- Stiffens the tail end of a belt conveyor: it sits under a side channel and backs up the lower half of a 210 mm deep end plate.
- Datum: the bed's tail end, the side frame's inner face, and the underside of the side channel's flange.
- Above: M10 bolts through that flange, 76.2 and 228.6 mm from the bed's end and 22.2 mm outward from the inner face.
- At the tail: a 4.76 mm plate, its outer face at the datum, is welded over the part's end. It takes one M10 bolt, 74.75 mm down.
- The inner side must be flush with the frame and closed at 34 mm from the end and 42 mm down, where it keeps a roller's axle in.
- The end plate's bottom lies 105 mm below the flange.
- Pull at the end bolt, with the stands levelled: about 1 kN lengthwise.
- Dry indoor use; 600 a year.

The part must pass a pull at its end up into a flange above, and keep a flat closed face toward the rollers. A channel with its flanges outward does both: the web is the closed face, the upper flange bolts to the bed, and the open side lets a spanner in.

It is laser-cut from 2.66 mm S235 and bent on the brake. The section is 105 mm deep, so it ends level with the end plate's bottom, and its flanges reach 41.3 mm.

The length is 295.3 mm. It starts 4.76 mm in from the bed's end, which leaves room for the welded plate, and runs about 71 mm past the farther bolt.

Only the upper flange is drilled, with two 11 mm holes 152.4 mm apart. The end pull acts 74.75 mm below them, so as the part tries to tip, the farther bolt is pulled by at most about 1000 × 74.75 / 152.4 = 490 N, and the tail end presses up against the flange.

CAD program (build123d, mm):

```python
"""Knee channel.
The origin lies in the middle of the web's inner face, 152.4 from the bed's end and 52.5 below the side channel's flange.
x runs along the bed, y is up, and z points outward."""

from build123d import *

GA12 = 2.66
PLATE_THIN = 4.76
RELIEF = 1  # an ear starts this far above its bend; this part has no ears
SIDES = NEAR, FAR = -1, 1
BOLT_HOLE = 11
BED_END = 1524
FLANGE = 41.3
GAUGE = 22.2  # line of the flange holes, from the web's inner face
DEPTH = 105
KNEE = 304.8  # from the bed's end; the part starts one PLATE_THIN in, and stops one PLATE_THIN short of this
KNEE_BOLTS = (BED_END - 228.6, BED_END - 76.2)
KNEE_LENGTH = KNEE - 2 * PLATE_THIN
UP = (Align.CENTER, Align.CENTER, Align.MIN)


def outline(*corners):
    """A flat face through these corners."""
    area = sum(a[0] * b[1] - a[1] * b[0] for a, b in zip(corners, corners[1:] + corners[:1]))
    with BuildSketch() as face:
        Polygon(*(corners if area > 0 else corners[::-1]), align=None)
    return face.sketch


def span(x0, x1, y0, y1):
    return outline((x0, y0), (x1, y0), (x1, y1), (x0, y1))


def flange(start, end, t, reach, ears=(0, 0)):
    """A square bend up from a sheet on z = 0 that lies left of the line start to end, which is the flange's outer face.
    Ears lengthen the flat part past the bend, to close a corner."""
    start, end = Vector(*start), Vector(*end)
    along = (end - start).normalized()
    plane = Plane(start, Vector(0, 0, 1).cross(along), along)
    with BuildPart() as bent:
        with BuildSketch(plane):
            with BuildLine():
                RadiusArc((2 * t, 0), (0, 2 * t), 2 * t)
                Polyline((0, 2 * t), (0, reach), (t, reach), (t, 2 * t))
                RadiusArc((t, 2 * t), (2 * t, t), -t)
                Line((2 * t, t), (2 * t, 0))
            make_face()
        extrude(amount=(end - start).length, dir=along)
        if any(ears):
            with BuildSketch(plane.offset(-ears[0])):
                add(span(0, t, 2 * t + RELIEF, reach))
            extrude(amount=(end - start).length + sum(ears), dir=along)
    return bent.part


def channel(length, width, reach):
    """A 12 gauge channel along x, its web on z = 0."""
    with BuildPart() as formed:
        Box(length, width - 4 * GA12, GA12, align=UP)
        for s in SIDES:
            add(flange((s * length / 2, s * width / 2), (-s * length / 2, s * width / 2), GA12, reach))
    return formed.part


with BuildPart() as knee:
    add(channel(KNEE_LENGTH, DEPTH, FLANGE))
    with BuildSketch(Plane.XZ.offset(-DEPTH / 2)):
        with Locations(*[(x - BED_END + KNEE / 2, GAUGE) for x in KNEE_BOLTS]):
            Circle(BOLT_HOLE / 2)
    extrude(amount=GA12, mode=Mode.SUBTRACT)

result = knee.part
```
